The part closes the rear of a servo motor over its optical encoder. Datum: the rim's plane on its gasket and the shaft axis, z away from the motor, y up.

- It is centred by a round land, 52.9 mm across, which stands 1.1 mm above the rim's plane.
- Encoder: a 51 mm plate up to z = 3.1, then a 46 mm board with parts up to z = 17.1.
- Four M3 x 30 screws at (-16.5, 26) and its quarter turns. The shield, 0.4 mm below the rim, has 8 mm of blind thread. Heads must not stand out.
- Feedback cable: a rubber grommet with a 10.3 mm neck, to be squeezed in a 10 mm notch, leaves at the top, centred at z = 4.9. It is already on the cable when the cover goes on.
- Room: 80 mm square, 35 mm high.
- Lint and oil mist, knocks in handling. It is a visible part. 20,000 a year.

A closed box with bosses and a good outer face suits die casting in A380, polished afterwards. Only the rim, register, notch and holes are machined, in one holding.

In plan it is a cross 60 mm wide, with walls of 2 to 2.5 mm at the rim. The arms give the screws a place outside the encoder's circle. The box is 25.5 mm high, which leaves 6.4 mm above the tallest encoder part for wires.

Each screw head sits in a 3 mm recess at the edge of an arm, flush with the back. From there a 30 mm screw reaches 7.1 mm into its thread. A 53 mm bore, 2 mm deep, centres the cover on the land. The cable's notch is open at the rim, so the cover slides over the grommet without threading the cable.

The part in CadQuery (millimetres):

```python
"""Cover."""

import math
import cadquery as cq

FLANGE_T = 10
HOUSING_L, SHIELD_T, COVER_L = 75, 9, 25.5
GASKET_GAP = 0.4
STOCK = 0.5
CORE_DRAFT = 4
X_HOUSING = FLANGE_T
X_SHIELD = X_HOUSING + HOUSING_L
X_BACK = X_SHIELD + SHIELD_T
X_COVER = X_BACK + GASKET_GAP
LAND_D = 53
COVER_W, COVER_LOBE, COVER_LOBE_R, COVER_CHANNEL_R, COVER_EDGE_R = 60, 40, 2.5, 4, 1.2
COVER_WALL, COVER_DRAFT, COVER_CORE_DRAFT = 2, 1, 2
COVER_SCREW_AT = (-16.5, 26)
COVER_BOSS_D = 6
RECESS_AT, RECESS_DEPTH, RECESS_R = (-12, 21.5), 3, 3.5
M3_CLEAR = 3.4
SLEEVE_D = 8
GROMMET_NECK = 10
CLIP_T = 1.3
X_FEEDBACK = X_BACK + CLIP_T + SLEEVE_D / 2


def turned(point, angle):
    x, y = point
    c, s = math.cos(math.radians(angle)), math.sin(math.radians(angle))
    return x * c - y * s, x * s + y * c


def pinwheel(point):
    return [turned(point, 90 * k) for k in range(4)]


COVER_SCREWS = pinwheel(COVER_SCREW_AT)


def rounded(quarter):
    """A four-fold outline from the (point, radius) corners of one quarter."""
    corners = [(turned(p, 90 * k), radius) for k in range(4) for p, radius in quarter]
    points = [p for p, _ in corners]
    sketch = cq.Sketch().polygon([*points, points[0]])
    for (x, y), radius in corners:
        sketch = sketch.reset().vertices(cq.NearestToPointSelector((x, y, 0))).fillet(radius)
    return sketch.reset()


def cross(width, lobe, lobe_r, channel_r):
    """A square with a channel in each corner."""
    return rounded([
        ((lobe / 2, lobe / 2), channel_r),
        ((lobe / 2, width / 2), lobe_r),
        ((-lobe / 2, width / 2), lobe_r),
    ])


def drafted(sketch, start, end, angle, tip_r):
    """The sketch drawn from one height to another, its sides leaning in, and its far edge rounded."""
    return (
        cq.Workplane("XY", origin=(0, 0, start))
        .placeSketch(sketch)
        .extrude(end - start, taper=angle)
        .faces(">Z")
        .edges()
        .fillet(tip_r)
    )


COVER_REGISTER_DEPTH = 2
COVER_EXIT = X_FEEDBACK - X_COVER


def cover_outline():
    return cross(COVER_W, COVER_LOBE, COVER_LOBE_R, COVER_CHANNEL_R)


def cover_room():
    """The room inside, at the rim: a cross, with a boss round each screw."""
    wall, side = COVER_W / 2 - COVER_WALL, COVER_LOBE / 2 - COVER_WALL - STOCK
    boss_x, boss_y = COVER_SCREW_AT[0] + COVER_BOSS_D / 2, COVER_SCREW_AT[1] - COVER_BOSS_D / 2
    return rounded([((side, side), 3), ((side, wall), 2), ((boss_x, wall), 1.8), ((boss_x, boss_y), 2), ((-side, boss_y), 1.5)])


def cover_casting():
    """The cover as it leaves the die, with stock on its rim."""
    inside = COVER_L - COVER_WALL
    casting = drafted(cover_outline(), -STOCK, COVER_L, COVER_DRAFT, COVER_EDGE_R)
    casting = casting.cut(drafted(cover_room(), -STOCK, inside, COVER_CORE_DRAFT, 0.6))
    # a recess for each screw head, and the wall behind it
    x, y = RECESS_AT
    backing = (
        cq.Workplane("XY", origin=(x + COVER_WALL - 8.5 / 2, y - COVER_WALL + 9 / 2, inside))
        .placeSketch(cq.Sketch().rect(8.5, 9).vertices().fillet(1.5).reset())
        .extrude(-RECESS_DEPTH, taper=CORE_DRAFT + 2)
    )
    recess = (
        cq.Workplane("XY", origin=(x - 2 * RECESS_R, y + 2 * RECESS_R, COVER_L - RECESS_DEPTH))
        .placeSketch(cq.Sketch().rect(4 * RECESS_R, 4 * RECESS_R).vertices().fillet(RECESS_R).reset())
        .extrude(RECESS_DEPTH, taper=-CORE_DRAFT)
    )
    for k in range(4):
        casting = casting.union(backing.rotate((0, 0, 0), (0, 0, 1), 90 * k))
    for k in range(4):
        casting = casting.cut(recess.rotate((0, 0, 0), (0, 0, 1), 90 * k))
    return casting


# the rim, machined flat, and the register in it
cover = (
    cover_casting()
    .cut(cq.Workplane("XY").rect(2 * COVER_W, 2 * COVER_W).extrude(-2 * STOCK))
    .cut(cq.Workplane("XY").circle(LAND_D / 2).extrude(COVER_REGISTER_DEPTH))
    .cut(cq.Workplane("XY").pushPoints(COVER_SCREWS).circle(M3_CLEAR / 2).extrude(COVER_L))
)
# the feedback cable's notch
notch = (
    cq.Workplane("XZ", origin=(0, COVER_W / 2, 0))
    .slot2D(2 * COVER_EXIT + GROMMET_NECK, GROMMET_NECK, 90)
    .extrude(2 * COVER_WALL)
)

result = cover.cut(notch)
```
